A downward-looking terrain radar is screwed under the floor of a spraying drone and needs a cover that keeps off spray, mud and stubble, but lets its beam through. The radar measures 32 mm fore and aft, 90 mm across and 20 mm down from the flat floor. The floor has two M4 threads on the radar's cross line, 72 mm to either side of its centre. A metal cross tube of the module below begins 31 mm behind that centre and reaches up to 8 mm below the floor. The cover carries no load but knocks and hosing. It stays out in the sun, and 5,000 are needed each year.

Metal would block the beam, so I take PC-ABS, which is tough and can be had in a sun-stable grade. At this volume it is injection moulded as one open shell with an even 2 mm wall, and no rib or boss crosses the beam.

The shell is 44 × 130 mm at the floor and 28 mm deep. That leaves about 3 mm in front of and behind the radar and 6 mm under it, so a knock can bend the wall without touching the sensor. Its rear edge stays 9 mm clear of the cross tube. The outer edges are rounded to 8 mm, which sheds mud and stubble, and the sides have 2° of draft.

Two ears, 3 mm thick, reach the floor's threads with 4.5 mm holes. They lie outside the shell, so the cover comes off without disturbing the radar.

The rim is not sealed to the floor, so water from hosing gets in. Without a drain it could stand up to 26 mm deep, right in the beam. Two 5 mm holes through the bottom let it out. They lie 52 mm to either side of the centre, which is beyond the radar's ends.

CAD program (CadQuery, mm):

```python
"""Bottom shield. Radome over the terrain radar.
Drawn upside down: the origin lies on the floor at the radar's centre, x runs fore and aft, and z points down."""

from math import cos, radians
import cadquery as cq


def both_sides(xs, y):
    return [(x, side * y) for x in xs for side in (1, -1)]


CORE_DRAFT = 2.0
CLEARANCE = {3: 3.4, 4: 4.5, 5: 5.5, 6: 6.6, 8: 9.0}
SHIELD_SIZE = (44, 130, 28)
SHIELD_SCREW = 72
SHIELD_SCREWS = both_sides((0,), SHIELD_SCREW)
SHIELD_DRAINS, SHIELD_DRAIN_D = both_sides((0,), 52), 5  # Beyond the radar's ends


def cushion(length, width, high, edge, inset=0, draft=CORE_DRAFT):
    """A drafted box with a rounded top at z = high, length x width at z = 0; inset gives the room in it."""
    wall = inset / cos(radians(draft))
    return (
        cq.Workplane("XY")
        .rect(length - 2 * wall, width - 2 * wall)
        .extrude(high - inset, taper=draft)
        .edges("not <Z")
        .fillet(edge - inset)
    )


def ear(spot, d, reach):
    """A screw's ear on a side wall: round outside, running toward y = 0."""
    x, y = spot
    outline = cq.Sketch().rect(d, d + reach).vertices().fillet(d / 2 - 0.5)
    return (
        cq.Workplane("XY")
        .placeSketch(outline)
        .extrude(3, taper=CORE_DRAFT)
        .translate((x, y - reach / 2 * (1 if y > 0 else -1), 0))
    )


length, width, high = SHIELD_SIZE
shield = cushion(length, width, high, 8)
for spot in SHIELD_SCREWS:
    shield = shield.union(ear(spot, 14, 8))

result = (
    shield.cut(cushion(length, width, high, 8, 2))
    .pushPoints(SHIELD_SCREWS)
    .circle(CLEARANCE[4] / 2)
    .cutThruAll()
    .pushPoints(SHIELD_DRAINS)
    .circle(SHIELD_DRAIN_D / 2)
    .cutThruAll()
)
```
